Each side of a tall gas heater has a swinging heat shield. Design the pivot that it turns on.

Datum: the top of the heater's floor.

- The floor is 3 mm thick and has an M6 thread on the pivot's axis. There is free space below for an M6 nut, 5.2 mm high.
- The roof's underside is 1,250 mm up. It is 1.9 mm thick, with a 6.7 mm hole.
- The shield's hinge tube stands between them, 1,249.3 mm long with a 6.7 mm bore. In the gap under the roof lies a wave washer, 0.5 mm thick with a 6.4 mm bore, which the pivot also passes through. The shield weighs 2.1 kg, stands on the floor and swings through about 104° by hand.
- The pivot goes in from above on the bench, and must come out the same way.
- Hot, greasy surroundings, so no lubricant.
- Two per machine, 240 a year.

The shield stands on the floor, so the pivot carries only a light side load. A long plain rod through roof, tube and floor is enough.

I use straight 6.35 mm rod in 304. It has 0.35 mm of play in the tube and the roof, so it still slides there when fat has baked on. The washer leaves only 0.05 mm, but it is just 0.5 mm thick, so a turn and a pull break the fat in it. It is cut to 1,295 mm and chamfered at both ends to find the holes.

The foot is threaded M6 for 11 mm. It screws through the floor and stands out 7 mm below, where a 5.2 mm nut locks it with nearly 2 mm of thread to spare. The thread ends 1 mm above the floor, so the thicker rod never jams in it.

At the top 33 mm stands above the roof. That is enough to grip and turn the pin out, so it needs no head.

The part in FreeCAD (millimetres):

```python
"""Wing pin, the heat shield's pivot. z = 0 is its threaded foot, 10 mm below the top of the heater's floor."""

import FreeCAD as App
import Part
from FreeCAD import Vector

WING_PIN_D = 6.35
WING_PIN_L = 1295
WING_PIN_THREAD = 11


def turned(profile):
    """A profile of (radius, z), revolved about Z."""
    points = [Vector(radius, 0, z) for radius, z in profile]
    face = Part.Face(Part.makePolygon(points + points[:1]))
    return face.revolve(Vector(0, 0, 0), Vector(0, 0, 1), 360)


r = WING_PIN_D / 2
pin = turned([(0, 0), (2.5, 0), (3, 0.5), (3, WING_PIN_THREAD), (r, WING_PIN_THREAD), (r, WING_PIN_L - 0.5), (r - 0.5, WING_PIN_L),
              (0, WING_PIN_L)])

result = pin
Part.show(result)
```
